We need a clip that fastens a car's 3 mm steel control rod to a lever, 100,000 a year, two per lock.

The lever has a 5.1 mm hole in a wall 2.5 mm thick. Call the wall's front face zero. The rod lies behind the wall and parallel to it. Its end is bent square toward the wall with a 3 mm inside radius, and stands 7 mm from the shank's axis.

The rod must swivel in the lever as it moves. It pulls with 40 N for a moment at each opening. The mechanic fits it by hand, in a tight space, without tools, and it must not shake out.

Another part sweeps past 4.2 mm in front of zero, so stay clear of that. Behind the wall there is room. Temperatures run from -40 to +80 °C, with water and salt.

Snapping in by hand calls for a springy plastic that swivels without grease, so the clip is moulded in acetal.

Its 5.0 mm shank is split into four prongs, which catch behind the hole's edge by 0.35 and end 2.8 mm in front of zero. The slits narrow toward the head, so the prongs are widest where the rod pulls. The rod's bent end then fills the 3.1 mm bore and keeps the prongs from closing, so the clip cannot come out while the rod is in. The bore's mouth flares at R3 to suit the bend.

An arm reaches out to a jaw. Swung round, it snaps sideways over the straight shank through a 2.45 mm opening, which holds the 3 mm rod by 0.55.

The prongs have only 0.95 mm of wall round the bore. I estimate 40 MPa at 40 N, still to be tested. A lasting pull above about 10 N would make the clip creep, since warm acetal bears only about 10 MPa for long.

The part in FreeCAD (millimetres):

```python
"""Rod clip. Built from the front face of the eye that it snaps into. The rod's bent end goes into the bore and keeps the prongs spread;
the arm is then swung round until its jaw snaps sideways over the rod's straight shank."""

import math
import FreeCAD as App
import Part
from FreeCAD import Vector

PLAY = 0.1
ARM_T = 2.5
ROD_HOLE = 5.1
PRONG_R, PRONG_L, CLIP_SLIT, SLIT_TAPER, CLIP_HEAD_R = 2.9, 2.8, 1.4, 4, 3.8
ROD_D, ROD_BEND, ROD_FLOOR, ROD_END = 3, 3, 5, -0.6  # for the car's 3 mm rods, bent to R3 or less inside
JAW_X = (5.5, 10)
JAW_T = 1.6
JAW_CATCH = 0.55
JAW_DRAFT = 0.5

ORIGIN, Y_AXIS = Vector(0, 0, 0), Vector(0, 1, 0)


def polygon_face(points):
    return Part.Face(Part.makePolygon(points + points[:1]))


def turned(face):
    """Full turn about the Y axis, with the seam at 45 degrees, where a slit removes it from the prongs."""
    return face.revolve(ORIGIN, Y_AXIS, 360).rotated(ORIGIN, Y_AXIS, 45)


def prong_slits():
    """They narrow toward the head, so that the prongs are widest where the rod pulls."""
    top = ARM_T + PLAY
    inset = (PRONG_L + top) * math.tan(math.radians(SLIT_TAPER))
    x, z = PRONG_R + 0.5, CLIP_SLIT / 2
    slit = Part.makeWedge(-x, -PRONG_L, -z, -z + inset, -x + inset,
                          x, top, z, z - inset, x - inset)
    return slit.rotated(ORIGIN, Y_AXIS, 45).fuse(slit.rotated(ORIGIN, Y_AXIS, 135))


def rod_bore():
    """Its mouth flares to the rod's bend."""
    r = (ROD_D + PLAY) / 2
    start, end = Vector(r, ROD_FLOOR - ROD_BEND, 0), Vector(r + ROD_BEND, ROD_FLOOR, 0)
    s = ROD_BEND * math.sqrt(0.5)
    lines = Part.makePolygon([end, Vector(0, ROD_FLOOR, 0), Vector(0, ROD_END, 0), Vector(r, ROD_END, 0), start])
    flare = Part.Arc(start, Vector(end.x - s, start.y + s, 0), end).toShape()
    return turned(Part.Face(Part.Wire(lines.Edges + [flare])))


shank, head, r = (ROD_HOLE - PLAY) / 2, ARM_T + PLAY, (ROD_D + PLAY) / 2
half, roof, lip = r + JAW_T, ROD_FLOOR + 2 * r + JAW_T, ROD_FLOOR + ROD_D - JAW_CATCH
jaw_l = JAW_X[1] - JAW_X[0]


def arm_section(x):
    inset = x * math.tan(math.radians(JAW_DRAFT))
    y1, y2, z = head + inset, ROD_FLOOR - inset, half + PLAY / 2 - inset
    return Part.makePolygon([Vector(x, y1, -z), Vector(x, y2, -z), Vector(x, y2, z), Vector(x, y1, z), Vector(x, y1, -z)])


def jaw_section(x):
    """Rectangle with rounded corners; the draft shrinks the corner radius about fixed centres."""
    corner_r = 0.5 - (x - JAW_X[0]) * math.tan(math.radians(JAW_DRAFT))
    y1, y2, z = head + PLAY + 0.5, roof - 0.5, half - 0.5
    corners = []
    for cy, cz, start in ((y2, z, 0), (y1, z, 90), (y1, -z, 180), (y2, -z, 270)):
        angles = [math.radians(start + a) for a in (0, 45, 90)]
        corners.append([Vector(x, cy + corner_r * math.cos(a), cz + corner_r * math.sin(a)) for a in angles])
    edges = []
    for corner, following in zip(corners, corners[1:] + corners[:1]):
        edges.append(Part.Arc(*corner).toShape())
        edges.append(Part.LineSegment(corner[2], following[0]).toShape())
    return Part.Wire(edges)


clip = turned(polygon_face([
    Vector(0, -PRONG_L, 0), Vector(1.7, -PRONG_L, 0), Vector(shank, -1.7, 0), Vector(PRONG_R, -0.5, 0),
    Vector(PRONG_R, -PLAY, 0), Vector(shank, -PLAY, 0), Vector(shank, head, 0), Vector(CLIP_HEAD_R, head, 0),
    Vector(CLIP_HEAD_R, ROD_FLOOR, 0), Vector(0, ROD_FLOOR, 0),
])).cut(prong_slits())

# Arm, jaw and bore
arm = Part.makeLoft([arm_section(0), arm_section(JAW_X[0])], True, True)
jaw = Part.makeLoft([jaw_section(JAW_X[0]), jaw_section(JAW_X[1])], True, True)

# The jaw's opening widens toward its free end: seat of the rod, way in past the lip, lead-in
widening = jaw_l * math.tan(math.radians(JAW_DRAFT))
rod_y = ROD_FLOOR + r
seat = polygon_face([
    Vector(JAW_X[0], rod_y, 0), Vector(JAW_X[1], rod_y, 0),
    Vector(JAW_X[1], ROD_FLOOR - widening, 0), Vector(JAW_X[0], ROD_FLOOR, 0),
]).revolve(Vector(JAW_X[1], rod_y, 0), Vector(-1, 0, 0), 270)
way_in = polygon_face([
    Vector(JAW_X[0], ROD_FLOOR, 0), Vector(JAW_X[1], ROD_FLOOR - widening, 0),
    Vector(JAW_X[1], lip + widening, 0), Vector(JAW_X[0], lip, 0),
]).extrude(Vector(0, 0, -(half + PLAY)))

# Only the slanted side of the lead-in meets the jaw, so a skewed prism gives it its draft
lead_z = -r + (half + PLAY - r) / 2
lead_h = lead_z + half + PLAY
lead_shift = widening * math.hypot(1.5, lead_h) / lead_h
lead_in = polygon_face([
    Vector(JAW_X[0], lip - 0.5, lead_z),
    Vector(JAW_X[0], lip - 0.5, -half - PLAY),
    Vector(JAW_X[0], lip + 1, -half - PLAY),
]).extrude(Vector(jaw_l, lead_shift, 0))

clip = clip.fuse(arm).fuse(jaw).cut(seat).cut(way_in).cut(lead_in).cut(rod_bore())

result = clip.removeSplitter()
Part.show(result)
```
